On a pallet shuttle's axles, something must keep the rotating hubs off the bearings' fixed parts. The same part serves in three places; 2,400 are needed a year.

- The shaft is 30 mm, and the part turns with it at up to 200 rpm.
- Driven channel axles: two hubs, each 23 long and up to 50 across, fill a 53 mm space between two bearings, with one of these parts at each end.
- Bearing 6206: inner ring 40 across. A circlip in its housing stands 2 proud of the bearing's face.
- Bearing 6005: inner ring 32 across. Its outer ring begins at 38, with the seal 0.5 back.
- Aisle axles: a wheel hub with a 40 mm boss, next to a 6206.
- Side thrust is about 0.5 kN at most.

The space sets the length: (53 - 2 x 23) / 2 = 3.5 mm. That also carries the sprocket hub 1.5 mm clear of the circlip.

A plain ring is enough. It is 38 across, so it stays on the 6206's inner ring. With its edges chamfered by 0.3, its face ends at 37.4, short of the 6005's outer ring. The bore of 30.2 slides over the shaft without play that matters.

The smallest contact is on the 6005's inner ring, between 30.8 and 32 across. That is about 60 mm², so 0.5 kN gives 8 MPa, and soft steel will do.

At 2,400 a year it should cost seconds: free-cutting steel tube, turned and parted off, then zinc-plated.

The part in FreeCAD (millimetres):

```python
"""Spacer ring."""

import FreeCAD as App
import Part
from FreeCAD import Vector

SHAFT_D = 30
COLLAR_D = 38
RING_T = 3.5

bore = SHAFT_D + 0.2
outside = COLLAR_D
length = RING_T
edge = 0.3

piece = Part.makeCylinder(outside / 2, length)
piece = piece.cut(Part.makeCylinder(bore / 2, length + 2, Vector(0, 0, -1)))
piece = piece.makeChamfer(edge, [e for e in piece.Edges if isinstance(e.Curve, Part.Circle)])

result = piece
Part.show(result)
```
